An air cylinder closes a row of pressing wheels on a veneer feeder. Its lower end needs a fixed point above a cross tube.

1. Datum: the middle of the cross tube's top. The tube is 101.6 mm wide, with 9 mm corner radii. The cylinder's pin is parallel to the tube, 316 mm above the top and 95 mm behind its middle.
2. The pin's root is 16 mm in diameter and is welded into this part. The cylinder's eye sits on the pin to one side, its middle 51 mm from this part's face.
3. The cylinder pushes down on the pin with 1180 N at each stroke.
4. The part may be welded to the tube.
5. Two cylinders a machine, 20 parts a year.

The load stands off to one side, so sideways bending matters more than the push itself. 1180 N x 56 mm to the middle of the plate is 66 N·m. At the foot, 80 mm wide and 9.53 thick, that gives 54 MPa. The 95 mm offset adds 11 MPa in the plate's own plane, and the direct push under 2. S235 carries this without ribs.

A single laser-cut plate therefore does the job. Its foot is centred on the tube and just fits on the flat between the rounded corners. From there it leans back to the pin and widens, so the foot stays the weakest section. The hole is 16.4 mm, which lets the pin's root drop in before it is welded. The corners are rounded by 3 mm.

CAD program (build123d, mm):

```python
"""Nip lug.

Zero is on the pin's axis, at one face of the plate; x runs to the back and y up.
The middle of the cross tube's top is at x = -95, y = -316.4.
"""

from build123d import *

UP = (0, 0, 1)
T10 = 9.53
TUBE_150 = {"type": "box", "w": 152.4, "h": 152.4, "wall": 6.35, "r": 12}
TUBE_100 = {"type": "box", "w": 101.6, "h": 101.6, "wall": 4.76, "r": 9}
BEAM = TUBE_150["w"]
GIRDER_TOP = 1500
STRUT_Z = GIRDER_TOP - BEAM / 2
STRUT_TOP = STRUT_Z + TUBE_100["h"] / 2
PINCH_Y = -15
PINCH_Z = 2075
PINCH_LEVER = 110
NIP_CLOSED = 284


def plate(outline, thickness, holes=None, corner=5):
    """A flat piece on z = 0. outline is (length, width) or its corners; holes maps a diameter to its centres."""
    with BuildPart() as flat:
        with BuildSketch() as blank:
            if len(outline) == 2:
                Rectangle(*outline)
            else:
                Polygon(*outline, align=None)
            if corner:
                fillet(blank.vertices(), corner)
            for d, centres in (holes or {}).items():
                with Locations(*centres):
                    Circle(d / 2, mode=Mode.SUBTRACT)
        extrude(amount=thickness, dir=UP)
    return flat.part


foot, root = STRUT_TOP - PINCH_Z + NIP_CLOSED, -PINCH_Y - PINCH_LEVER

result = plate([(root - 40, foot), (root + 40, foot), (30, -30), (30, 28), (-90, 28)], T10, {16.4: [(0, 0)]}, 3)
```
